Four posts carry the outer cover of each track unit on our carrier; please design the post. It stands on a 4.76 mm steel frame plate that has a 10 mm hole for it. The cover's inner face is 42.1 mm out from the plate's outer face. The cover is 2.66 mm thick and comes off in the field, held by one M6 × 12 screw per post.

A cover weighs about 5 kg. Allow three times its weight on rough ground, shared by four posts: 37 N each, across the post at its outer end. Mud and water reach it. One post of each cover stands where a tube lies behind the plate, so nothing can be fitted from the back. The yearly need is 480.

With no access from behind at one place, the post has to be fixed from the front. I give it a spigot that finds the hole, and a shoulder that is welded round on the plate's outer face.

It is turned from 15.875 mm S235 bar, which welds readily. The spigot is 9.8 in the 10 mm hole and 4 long, so it ends 0.76 below the plate's rear face. The shoulder sets the length of 42.1, so the covers sit level without shims.

The load is small: 37 N × 42 mm is 1.6 N m, which the spigot alone would bear at 17 MPa. The bar's diameter rather serves the weld and leaves about 5 mm of wall round the thread.

The M6 × 12 screw reaches 9.3 past the cover. The thread is 14 deep and its drilling 18, so the screw clamps before it bottoms.

The model, in build123d:

```python
"""Standoff."""

from math import acos, sin, tan
from build123d import *

CUT = Mode.SUBTRACT
THICK_SHEET = 2.66
PLATE = 4.76
TRACK_X = 428
BEAM_W = 88.9
CHEEK_OUT = BEAM_W / 2 + PLATE
SIDE_X = 522
STANDOFF_D, STANDOFF_SPIGOT, STANDOFF_STEP, STANDOFF_THREAD = 15.875, 9.8, 4, 14
STANDOFF_LENGTH = SIDE_X - THICK_SHEET - TRACK_X - CHEEK_OUT


def rounded_path(points, radii, closed=False):
    """Lines through the points, with an arc of the given radius at each corner."""
    points, ends, edges = [Vector(p) for p in points], [], []
    for k, (p, r) in enumerate(zip(points, radii)):
        if not r or not closed and k in (0, len(points) - 1):
            ends.append((p, None, p))
            continue
        a, b = (points[k - 1] - p).normalized(), (points[(k + 1) % len(points)] - p).normalized()
        half = acos(a.dot(b)) / 2
        ends.append((p + a * (r / tan(half)), p + (a + b).normalized() * (r / sin(half) - r), p + b * (r / tan(half))))
    for k, (start, middle, end) in enumerate(ends):
        if middle is not None:
            edges.append(Edge.make_three_point_arc(start, middle, end))
        following = ends[(k + 1) % len(ends)][0]
        if (closed or k < len(ends) - 1) and (following - end).length > 1e-6:
            edges.append(Edge.make_line(end, following))
    return edges


def outline(corners):
    """A face through corners (x, y) or (x, y, radius)."""
    face = Face(Wire(rounded_path([c[:2] for c in corners], [c[2] if len(c) > 2 else 0 for c in corners], closed=True)))
    return face if face.normal_at().Z > 0 else -face


def drum(axis, d, span, at=(0, 0), mode=Mode.ADD):
    """A round feature along "x", "y" or "z"; at gives the two other coordinates."""
    centre = list(at)
    centre.insert("xyz".index(axis), sum(span) / 2)
    with Locations(tuple(centre)):
        Cylinder(d / 2, abs(span[1] - span[0]), rotation={"x": (0, 90, 0), "y": (90, 0, 0), "z": (0, 0, 0)}[axis], mode=mode)


def turned(profile, mode=Mode.ADD):
    """A profile (r, z) revolved about z."""
    revolve(Plane.XZ * outline(profile), axis=Axis.Z, mode=mode)


r, s = STANDOFF_D / 2, STANDOFF_SPIGOT / 2
with BuildPart() as piece:
    turned([(0, -STANDOFF_STEP), (s - 0.5, -STANDOFF_STEP), (s, 0.5 - STANDOFF_STEP), (s, 0), (r, 0), (r, STANDOFF_LENGTH - 0.5), (r - 0.5, STANDOFF_LENGTH), (0, STANDOFF_LENGTH)])
    drum("z", 6, (STANDOFF_LENGTH - STANDOFF_THREAD, STANDOFF_LENGTH), mode=CUT)
    drum("z", 5, (STANDOFF_LENGTH - STANDOFF_THREAD - 4, STANDOFF_LENGTH), mode=CUT)

result = piece.part
```
